- Lets an operator turn a packing machine slowly by hand. It sits on the free end of the gearbox's worm shaft, and a sprung knob pushes a blade into it. 300 machines a year, one in each.
- Datum: the shaft's end. The shaft is 11 mm in diameter with a 4 × 4 key, and thickens to 15 mm 28 mm back.
- The blade is in line with the shaft: 22 mm across, 5.6 mm thick and 7 mm long, with a full 22 mm round behind it. Its tip rests 10 mm beyond the datum and is pushed to 2 mm.
- Seen from the knob, the worm runs clockwise, at about 1,200 rpm. The knob must drive it that way. If the motor starts with the blade in, the blade has to be thrown out.
- Torque: 45 N m at the gearbox's output / 20 = 2.25 N m, before losses.

The hand must drive the worm, but the worm must never drive the hand. That calls for claws that grip one way only, as on a starting crank.

A slot 6 mm wide takes the 5.6 mm blade between two claws. Their upright faces carry the clockwise drive: 2.25 N m over two contacts about 8 mm off the axis is 140 N each. Their backs slope, falling 7 mm over 9 mm, so a worm that overtakes the blade pushes it out toward the knob.

The claws are 7 mm high. The pushed blade enters by 6 mm and stays 1 mm off the floor; at rest it clears the claws by 2 mm.

The hub is 26 mm in diameter. Over the keyway that leaves 5.7 mm of wall, room for an M5 set screw that bears on the key and doesn't stick out.

C45 stands the knocks on the claws' edges. The body is turned from bar and the keyway broached; slot and slopes are milled. Blackening protects it.

The model, in OpenSCAD:

```openscad
// Inching dog. Like the dog of a starting crank: the knob turns the worm forward,
// but a running worm throws the blade out over the claws' backs.
// z = 0 is the end toward the gearbox, and z points to the knob; the shaft's end, the datum, lies at z = 26.

$fn = 96;
eps = 0.01;

KEY_B = 4;     // DIN 6885: b
KEY_T2 = 1.8;  // DIN 6885: t2

WORM_D = 11;
INCH_DOG_D = 26;
INCH_DOG_L = 34;
EDGE = 0.5;
SCREW_D = 5;
SCREW_AT = 12;
CLAW_H = 7;
CLAW_SLOT = 6;
CLAW_RAMP = [-5, 4];  // y at the claw's tip and at the floor
CLAW_R = 4;
REACH = 14;           // past the outside of the dog

claw_floor = INCH_DOG_L - CLAW_H;

// A round along z from 0; both ends are chamfered.
module turned(d, l, edge) {
    r = d / 2;
    rotate_extrude()
        polygon([[0, 0], [r - edge, 0], [r, edge], [r, l - edge], [r - edge, l], [0, l]]);
}

// A bore with its DIN 6885 keyway toward +x, and a tapped hole over the key.
module keyed_bore(d, l) {
    translate([0, 0, -eps]) {
        cylinder(d = d, h = l + 2 * eps);
        translate([0, -KEY_B / 2, 0])
            cube([d / 2 + KEY_T2, KEY_B, l + 2 * eps]);
    }
    translate([0, 0, SCREW_AT])
        rotate([0, 90, 0])
            cylinder(d = SCREW_D, h = INCH_DOG_D);
}

// The space over one claw's sloping back, drawn in (y, z), with a rounded foot.
module ramp_section() {
    run = CLAW_RAMP[1] - CLAW_RAMP[0];
    slope = atan2(CLAW_H, run);
    centre = [CLAW_RAMP[1] + CLAW_R * tan(slope / 2), claw_floor + CLAW_R];
    steps = 12;
    polygon([
        [CLAW_RAMP[0] - eps * run / CLAW_H, INCH_DOG_L + eps],
        for (i = [0 : steps])
            let (a = -90 - slope * (1 - i / steps))
                centre + CLAW_R * [cos(a), sin(a)],
        [REACH, claw_floor],
        [REACH, INCH_DOG_L + eps]
    ]);
}

difference() {
    turned(INCH_DOG_D, INCH_DOG_L, EDGE);
    keyed_bore(WORM_D, INCH_DOG_L);
    translate([-CLAW_SLOT / 2, -REACH, claw_floor])
        cube([CLAW_SLOT, 2 * REACH, CLAW_H + eps]);
    for (turn = [0, 180])
        rotate([0, 0, turn])
            translate([-REACH, 0, 0])
                rotate([90, 0, 90])
                    linear_extrude(REACH)
                        ramp_section();
}
```
